An underwater survey vehicle has a 720 kHz obstacle sonar behind its flooded nose, and needs a window there that lets the sound through and continues the nose's curve. The nose shell is 5 mm thick, and its outside runs in smooth arcs through radius 0, 100, 188 and 232.5 mm at 0, 36, 155 and 364 mm aft of the tip. Seen from ahead, with the axis as datum, its opening runs from y = −22 (280 wide) to y = 135 (184 wide), with bowed sides through x = ±139 at y = 50 and 14 mm corners. Twelve 4 mm holes surround it, bored square to the shell and centred on its outside at (±40, 150), (±88, 150), (±130, 104), (±154, 45), (±150, −30) and (±55, −37). At 6 knots the flow presses with 4.9 kPa; depth pressure acts on both sides. Eight are needed a year.

Sound passes best through a layer that is a whole number of half wavelengths thick. PA12 carries sound at about 2,200 m/s, so one wavelength at 720 kHz is 3 mm, and that is the pane. Treated as a flat clamped plate 159 mm high, measured along its curve, it bears 0.5 x 0.0049 x (159/3)² = 6.9 MPa.

Eight a year don't pay for a mould, and the surface curves both ways, so it is printed from nylon powder.

The pane lies flush with the shell, with 0.8 mm of gap round its edge. Behind it a frame 9.9 mm thick reaches 24 mm past the opening and seats inside the shell with 0.1 mm of play. The flow pushes it inward, off that seat, so the screws must hold the frame against the shell. Twelve 2.8 mm holes take 3.5 mm tapping screws, with about 8 mm of grip. The outer rim of the frame's inner face would run out to a knife edge, so it is rounded to 1.5 mm.

The part in CadQuery (millimetres):

```python
"""Nose window. Its pane is one wavelength of the sonar thick, and its flange lies inside the shell."""

import math
import cadquery as cq

HULL_R = 232.5
SKIN = 5
RING_A = 385
BAND = 40
NOSE_END = RING_A - BAND / 2
NOSE = [(0, 0), (100, 36), (188, 155), (HULL_R, NOSE_END - 1)]  # radius and station where its arcs meet
WINDOW_LOW, WINDOW_HIGH, WINDOW_CORNER = -22, 135, 14
WINDOW_HEEL = 1.5  # rounds the inner rim of its flange, which would run out to a knife edge
WINDOW_SIDE = [(140, WINDOW_LOW), (139, 50), (92, WINDOW_HIGH)]
WINDOW_SCREWS = [(40, 150), (88, 150), (130, 104), (154, 45), (150, -30), (55, -37)]
WINDOW_PANE = 3


def nose_arcs():
    """The nose's side as arcs that run into each other: centre, radius, and heading at both ends."""
    arcs, way = [], 0
    for a, b in zip(NOSE, NOSE[1:]):
        chord = math.atan2(b[1] - a[1], b[0] - a[0])
        radius = math.dist(a, b) / 2 / math.sin(chord - way)
        end = 2 * chord - way
        arcs.append((a[0] - radius * math.sin(way), a[1] + radius * math.cos(way), radius, way, end))
        way = end
    return arcs


def on_nose(x, y):
    """A place on the nose, square to it: its z points outward."""
    r = math.hypot(x, y)
    arc = next(arc for arc, end in zip(nose_arcs(), NOSE[1:]) if end[0] >= r)
    centre_r, centre_z, radius = arc[:3]
    way = math.asin((r - centre_r) / radius)
    normal = (x / r * math.sin(way), y / r * math.sin(way), -math.cos(way))
    return cq.Plane(origin=(x, y, centre_z - radius * math.cos(way)), normal=normal)


WINDOW_PLACES = [on_nose(side * x, y) for x, y in WINDOW_SCREWS for side in (1, -1)]


def nose_body(inset):
    side = cq.Plane(origin=(0, 0, 0), xDir=(0, -1, 0), normal=(-1, 0, 0))
    profile = cq.Workplane(side).moveTo(0, inset)
    for x, z, radius, start, end in nose_arcs():
        r = radius - inset
        middle, tip = [(x + r * math.sin(way), z - r * math.cos(way)) for way in ((start + end) / 2, end)]
        profile = profile.threePointArc(middle, tip)
    return profile.lineTo(0, tip[1]).close().revolve(360, (0, 0, 0), (0, 1, 0))


def window_prism(grow):
    low, middle, high = WINDOW_SIDE
    outline = (
        cq.Workplane("XY")
        .moveTo(*low)
        .threePointArc(middle, high)
        .lineTo(-high[0], high[1])
        .threePointArc((-middle[0], middle[1]), (-low[0], low[1]))
        .close()
        .val()
    )
    outline = outline.fillet2D(WINDOW_CORNER, outline.Vertices())
    return cq.Workplane("XY").add(outline).toPending().offset2D(grow).extrude(200)


outer, pane, seat, flange = (nose_body(inset) for inset in (0, WINDOW_PANE, SKIN + 0.1, SKIN + 10))
sight, rim, opening = (window_prism(grow) for grow in (-0.8, 24, -8))
glass = outer.cut(nose_body(SKIN + 2)).intersect(sight)
frame = seat.cut(flange).intersect(rim)
hollow = pane.intersect(opening)


def on_heel(edge):
    """Whether an edge lies where the inside of the flange meets its rim."""
    middle = cq.Vertex.makeVertex(*edge.positionAt(0.5).toTuple())
    return all(body.shells().val().distance(middle) < 0.01 for body in (flange, rim))


window = frame.edges().filter(on_heel).fillet(WINDOW_HEEL).union(glass).cut(hollow)
for place in WINDOW_PLACES:
    window = window.cut(cq.Workplane(place).workplane(offset=-SKIN).circle(2.8 / 2).extrude(-12))

result = window
```
